A 315 kVA transformer stands outdoors in a sealed, welded oil tank. This part is the tank's floor and the foot of its two long sides. Heights count from its underside, lengths from its middle.

- Outside width 490 mm. Flat end plates, cut to suit its section, close it; their outer faces lie 980 mm apart.
- Thin fin walls lap the outside of the long sides from 102 mm up. The lap needs 10 mm for welding, but may cover no more than 20 mm of the fins' mouths.
- Two base channels cross underneath, from 310 to 355 mm either side of the middle.
- Core, coils and frame, up to 900 kg, stand on two feet, 380 x 60 mm, centred 306 mm either side of the middle.
- The oil presses on the floor with up to 45 kPa, its own head included.
- Oil to 100 °C, air from -25 to 40 °C, rain; no leaks.
- 600 a year.

The feet overlap the base channels, so the weight passes almost straight down and oil pressure decides the floor's thickness. I use 6 mm S235. Taken as a strip 478 mm wide that only hinges at the sides, it sees 0.75 × 0.045 × 478²/6² = 214 MPa, below the 235 MPa yield. On the same sum 5 mm would reach about 310 MPa.

The blank is laser cut and both long sides are bent up, with 8 mm inside radius. The two longest bottom edges of the tank then have no weld that could leak. The ends stay open, so there are only two parallel bends and the end plates can be cut and fitted separately.

The sides are 117 mm high. That gives the fin walls a 15 mm lap, enough to weld and still short of the 20 mm limit at the fins' mouths.

The pan is 978 mm long. It stops 1 mm short of each end plate's outer face, which leaves a step for the weld.

The model, in OpenSCAD:

```openscad
// Pan.

$fn = 96;

TANK_W = 490;  // outside
TANK_L = 980;
PAN_T = 6;  // the flat floor bears the oil's 45 kPa
PAN_R = 8;
PAN_H = 117;
WELD_STEP = 1;  // the long plates stop short of the corner, for the weld

eps = 0.01;

out = TANK_W / 2;
inside = TANK_W / 2 - PAN_T;

// A trough's outline, symmetric about x = 0, with its two bottom corners rounded.
module trough(half, bottom, top, r) {
    hull() {
        for (side = [-1, 1])
            translate([side * (half - r), bottom + r])
                circle(r);
        translate([-half, bottom + r])
            square([2 * half, top - bottom - r]);
    }
}

module section() {
    difference() {
        trough(out, 0, PAN_H, PAN_R + PAN_T);
        trough(inside, PAN_T, PAN_H + eps, PAN_R);
    }
}

rotate([90, 0, 0])
    linear_extrude(height = TANK_L - 2 * WELD_STEP, center = true)
        section();
```
